This throw-away tray carries 96 loose pipette tips over a box with a 121.7 × 79.3 mm opening and a 1.2 mm wide rim; its outline is 127.76 × 85.48 mm, and 500,000 are needed a year at under 50 g each. Taking the rim as zero height, the tips hang by flat shoulders at 8.8 mm, 12 by 8 at 9 mm pitch about the centre, each with a shoulder 7.45 mm across, a 5.5 mm neck below it that narrows to 5.3 mm over 11.1 mm, a 0.3 mm fillet between them, and a collar 7.9 mm wide rising 6.4 mm. A robot presses on any column of eight with 200 N in all and allows 0.5 mm of sag, while users lift the tray by its long sides, must keep their fingers off the collars and see which side is the front, and wipe it with ethanol.

Stiffness at low mass decides the shape. Polypropylene withstands ethanol, and injection moulding forms all 96 places at once.

The deck and skirt are only 1.2 mm thick. Depth comes from a 15 mm sleeve under each hole, joined by ribs 13.4 mm deep and tied to the skirt. The sag still needs a test.

Holes of 5.8 mm give the necks 0.3 mm of play, and a 0.5 mm lead-in clears their fillets. The bores widen downward by 1° a side, so their pins stand in the mould's core.

A spigot of 121.4 × 79 mm, 1.8 mm deep, centres the tray in the box. The long flanges are pocketed to avoid thick sections, and the ribs between the pockets rest on the rim. The four corner ears have 2.8 mm holes.

Walls 6 mm high along the long sides keep fingers off most of the collars, and a V notch in one marks the front.

CAD program (build123d, mm):

```python
"""Tray."""

from math import radians, tan
from build123d import *

PITCH = 9
COLUMNS, ROWS = 12, 8
GRID_L, GRID_W = PITCH * (COLUMNS - 1), PITCH * (ROWS - 1)
NECK_D = 5.5
FLANGE_L, FLANGE_W = 127.76, 85.48  # footprint of ANSI/SLAS 1
FLANGE_H, END_FLANGE_H, FLANGE_R = 3, 1.6, 3
EAR_W, EAR_HOLE_D = 6.8, 2.8
SKIRT_L, SKIRT_W, SKIRT_CORNER, SKIRT_R = 121.4, 79, 4, 2
DECK_H = 8.8
GUARD_L, GUARD_TOP_L, GUARD_H, GUARD_KNEE = 102, 93, 6, 2.5
GUARD_T, GUARD_R, NOTCH_W = 1.6, 1, 7
SLEEVE_D, SLEEVE_L = 8, 15
WALL = 1.2  # skirt and deck
HOLE_D, HOLE_LEAD_IN, LEAD_IN_ANGLE = NECK_D + 0.3, 0.5, 30
RIB_T, RIB_H, TIE_H = 1, 13.4, 8.6
SPIGOT_H, SPIGOT_LEAD_IN = 1.8, 0.5  # centres the tray in a box whose opening is 121.7 x 79.3
DRAFT, CORE_DRAFT = 1, 0.5
ROOT_R = 0.4
EAR_HOLES_L, EAR_HOLES_W = FLANGE_L - 2 * FLANGE_R, FLANGE_W - 2 * FLANGE_R
UPWARD = (Align.CENTER, Align.CENTER, Align.MIN)


def lean(height, angle=DRAFT):
    """How far a drafted face leans over a height."""
    return height * tan(radians(angle))


def tip_places():
    return GridLocations(PITCH, PITCH, COLUMNS, ROWS)


def skirt_outline(inset=0):
    with BuildSketch() as outline:
        Rectangle(SKIRT_L, SKIRT_W)
        chamfer(outline.vertices(), SKIRT_CORNER)
        fillet(outline.vertices(), SKIRT_R)
        if inset:
            offset(amount=-inset, kind=Kind.INTERSECTION)
    return outline.sketch


def tray_hollow():
    """The room under the deck, and pockets that core out the long flanges between ribs that bear on the box's rim"""
    pocket_w = (FLANGE_W - SKIRT_W) / 2 - WALL
    with BuildPart() as hollow:
        extrude(skirt_outline(WALL), DECK_H - WALL, taper=DRAFT)
        fillet(hollow.edges().group_by(Axis.Z)[-1], ROOT_R)
        with BuildSketch():
            with GridLocations(PITCH / 2, SKIRT_W + pocket_w, 2 * (COLUMNS + 1), 2):
                Rectangle(PITCH / 2 - WALL, pocket_w)
        extrude(amount=FLANGE_H - WALL, taper=DRAFT)
    return hollow.part


def tray_spigot():
    """The skirt goes on below the flange and into the box"""
    with BuildPart() as spigot:
        extrude(skirt_outline(), -SPIGOT_H, taper=DRAFT)
        chamfer(spigot.edges().group_by(Axis.Z)[0], SPIGOT_LEAD_IN)
        extrude(skirt_outline(WALL), -SPIGOT_H, taper=-DRAFT, mode=Mode.SUBTRACT)
    return spigot.part


def tray_hole():
    """One tip's hole: a lead-in, then a bore that widens down the sleeve and so stays on the mould's ejector side."""
    end = DECK_H - SLEEVE_L
    with BuildPart() as hole:
        with BuildSketch(Plane.XZ):
            Polygon((0, end), (HOLE_D / 2 + lean(SLEEVE_L - HOLE_LEAD_IN), end), (HOLE_D / 2, DECK_H - HOLE_LEAD_IN),
                    (HOLE_D / 2 + lean(HOLE_LEAD_IN, LEAD_IN_ANGLE), DECK_H), (0, DECK_H), align=None)
        revolve(axis=Axis.Z)
    return hole.part


def tray_guard(notched):
    """A wall that carries the skirt's long face on up beside the collars."""
    face = SKIRT_W / 2 - lean(DECK_H)
    top = DECK_H + GUARD_H
    with BuildPart() as guard:
        with BuildSketch(Plane.XY.offset(DECK_H)):
            with Locations((0, GUARD_T / 2 - face)):
                Rectangle(GUARD_L, GUARD_T)
        extrude(amount=GUARD_H, taper=DRAFT)
        with BuildSketch(Plane.XZ):
            Polygon((GUARD_L / 2, DECK_H + GUARD_KNEE), (GUARD_L / 2, top), (GUARD_TOP_L / 2, top), align=None)
            mirror(about=Plane.YZ)
            if notched:
                Polygon((0, DECK_H), (NOTCH_W / 2, top), (-NOTCH_W / 2, top), align=None)
        extrude(amount=FLANGE_W / 2, both=True, mode=Mode.SUBTRACT)
        fillet(guard.edges().filter_by(Axis.Y).filter_by_position(Axis.Z, DECK_H + GUARD_R, top + GUARD_R), GUARD_R)
    return guard.part


def tray_ribs():
    """Ribs from sleeve to sleeve and lower ties on to the skirt, standing on their roots"""
    root_d = (SLEEVE_D + HOLE_D) / 2
    with BuildPart() as ribs:
        with BuildSketch():
            with GridLocations(PITCH, PITCH, COLUMNS - 1, ROWS):
                Rectangle(PITCH - root_d, RIB_T)
            with GridLocations(PITCH, PITCH, COLUMNS, ROWS - 1):
                Rectangle(RIB_T, PITCH - root_d)
        extrude(amount=RIB_H, taper=CORE_DRAFT)
        with BuildSketch():
            with GridLocations(0, PITCH, 1, ROWS):
                Rectangle(SKIRT_L - WALL, RIB_T)
            with GridLocations(PITCH, 0, COLUMNS, 1):
                Rectangle(RIB_T, SKIRT_W - WALL)
            Rectangle(GRID_L + root_d, GRID_W + root_d, mode=Mode.SUBTRACT)
        extrude(amount=TIE_H, taper=CORE_DRAFT)
    return ribs.part


under_deck = Plane((0, 0, DECK_H - WALL), x_dir=(1, 0, 0), z_dir=(0, 0, -1))
drop = SLEEVE_L - WALL
guards = [tray_guard(notched=True), tray_guard(notched=False).rotate(Axis.Z, 180)]
hollow, spigot, hole, ribs = tray_hollow(), tray_spigot(), tray_hole(), tray_ribs()
with BuildPart() as tray:
    # Flange: low on the short sides, full height along the long sides and their pierced ears
    with BuildSketch():
        RectangleRounded(FLANGE_L, FLANGE_W, FLANGE_R)
    extrude(amount=END_FLANGE_H, taper=DRAFT)
    with BuildSketch():
        RectangleRounded(FLANGE_L, FLANGE_W, FLANGE_R)
        Rectangle(FLANGE_L, FLANGE_W - 2 * EAR_W, mode=Mode.SUBTRACT)
    extrude(amount=FLANGE_H, taper=DRAFT)
    with GridLocations(EAR_HOLES_L, EAR_HOLES_W, 2, 2):
        Cone(EAR_HOLE_D / 2, EAR_HOLE_D / 2 + lean(FLANGE_H), FLANGE_H, align=UPWARD, mode=Mode.SUBTRACT)
    # Skirt, deck and guards; the notch marks the front
    extrude(skirt_outline(), DECK_H, taper=DRAFT)
    fillet(tray.edges(Select.NEW).filter_by(Plane.XY), ROOT_R)
    add(guards)
    add(hollow, mode=Mode.SUBTRACT)
    add(spigot)
    # A guide sleeve under each hole; with the ribs they carry the pick-up force to the skirt
    with Locations(under_deck), tip_places():
        Cone(SLEEVE_D / 2, SLEEVE_D / 2 - lean(drop, CORE_DRAFT), drop, align=UPWARD)
    with tip_places():
        add(hole, mode=Mode.SUBTRACT)
    with Locations(under_deck):
        add(ribs)

result = tray.part
```
